A thumb latch keeps the lift-out dust bin in our robot, also while the owner turns the robot over. One per robot, 200,000 a year.

Measure rearward from the bin's front face and up from its rim. The latch slides on rails at −4.35, under a fixed plate whose underside is at 0 and top at +1.9. Its box is 18.6 wide inside and runs from 2.3 to 16.6. A slot 9 wide leads out through the front wall. The plate has an opening 17.4 wide, from 3.6 to 12.6.

The robot's deck begins 0.4 ahead of the bin, with its underside at +0.3 and a recess below it 9.6 wide and 3.2 deep. A spring, 4 across and 8.4 long when shut, pushes forward from the box's rear wall at −2.2. The bin must click in when simply dropped. Allow 10 N on the latch. The lid above closes at +2.0.

I make the latch as one polycarbonate moulding: a flat slider, a tongue in front and a thumb pad on top.

The slider is 18 mm wide and 4 mm high, so it runs on the rails with little tilt. A notch 4.6 mm wide in its back holds the spring. The tongue is 8 mm wide and reaches 2.4 mm under the deck. The thumb pad, 6 mm long in a 9 mm opening, allows 3 mm of travel, which frees the tongue with 0.6 mm over.

The tongue's underside slopes at about 45°, for the deck's edge to push the latch back as the bin drops in. The slope starts 0.2 mm behind the bin's front face, so it catches the edge even when the bin lies against the deck, and it runs right out to the tip, which is 0.9 mm thick. If it started 0.5 mm ahead of the front face, the deck's edge at 0.4 would meet 0.1 mm of flat underside, and the bin could stay up on its latch.

The 10 N act about 1.6 mm ahead of the front wall, where the slope leaves the tongue 8 × 3.8 mm: 16/19.3 = 0.8 MPa. Handling sets the sizes, not strength. A hollow in the pad, 1.2 mm deep, gives the fingertip a hold below the lid, and a pocket underneath thins the thick middle.

The part in FreeCAD (millimetres):

```python
"""Bin latch. +y points forward and +z up; the bin's front face is at y = -2.4, its rim at z = 75."""

import math

import FreeCAD as App
import Part
from FreeCAD import Vector

DRAFT = 0.6
LATCH_SPRING = 8.4
BIN_TOP = 76.9


def rect(x0, x1, y0, y1, z, r=0):
    if not r:
        return Part.makePolygon([
            Vector(x0, y0, z), Vector(x1, y0, z), Vector(x1, y1, z), Vector(x0, y1, z), Vector(x0, y0, z),
        ])

    def corner(x, y, start):
        circle = Part.Circle(Vector(x, y, z), Vector(0, 0, 1), r)
        return Part.ArcOfCircle(circle, math.radians(start), math.radians(start + 90)).toShape()

    def line(xa, ya, xb, yb):
        return Part.LineSegment(Vector(xa, ya, z), Vector(xb, yb, z)).toShape()

    return Part.Wire([
        line(x0 + r, y0, x1 - r, y0),
        corner(x1 - r, y0 + r, 270),
        line(x1, y0 + r, x1, y1 - r),
        corner(x1 - r, y1 - r, 0),
        line(x1 - r, y1, x0 + r, y1),
        corner(x0 + r, y1 - r, 90),
        line(x0, y1 - r, x0, y0 + r),
        corner(x0 + r, y0 + r, 180),
    ])


def prism(x0, x1, y0, y1, z0, z1, r=0, lean=None):
    """A block that narrows from z0 toward z1 by the draft; up to 3 mm deep it needs none."""
    lean = (DRAFT if abs(z1 - z0) > 3.001 else 0) if lean is None else lean
    start = rect(x0, x1, y0, y1, z0, r)
    if not lean:
        return Part.Face(start).extrude(Vector(0, 0, z1 - z0))
    d = abs(z1 - z0) * math.tan(math.radians(lean))
    end = rect(x0 + d, x1 - d, y0 + d, y1 - d, z1, r - d if r else 0)
    return Part.makeLoft([start, end], True, True)


LATCH_Z = (70.8, 74.8)
LATCH_BOX = (9.3, -19)

part = prism(-9, 9, -15.6, -4.9, LATCH_Z[1], LATCH_Z[0], 1)
part = part.fuse(prism(-4, 4, -6, 0.4, LATCH_Z[1], LATCH_Z[0], 0.6)).removeSplitter()
# the slot widens downward, as its walls lean into the latch
part = part.cut(prism(-2.3, 2.3, -17, LATCH_BOX[1] + LATCH_SPRING, LATCH_Z[1], LATCH_Z[0], lean=-DRAFT))
part = part.fuse(prism(-8.5, 8.5, -12, -6, LATCH_Z[1], BIN_TOP - 0.1, 1)).removeSplitter()
part = part.cut(prism(-7, 7, -10.6, -7.2, BIN_TOP, BIN_TOP - 1.3, 1))  # for the finger
part = part.cut(prism(-3.6, 3.6, -9, -6, LATCH_Z[0], LATCH_Z[1] - 0.6))

# lead-in; it starts behind the bin's front face
lead_in = Part.makePolygon([
    Vector(-5, 0.6, 74.1),
    Vector(-5, -2.7, LATCH_Z[0] - 0.1),
    Vector(-5, 0.6, LATCH_Z[0] - 0.1),
    Vector(-5, 0.6, 74.1),
])
part = part.cut(Part.Face(lead_in).extrude(Vector(10, 0, 0)))

result = part.removeSplitter()
Part.show(result)
```
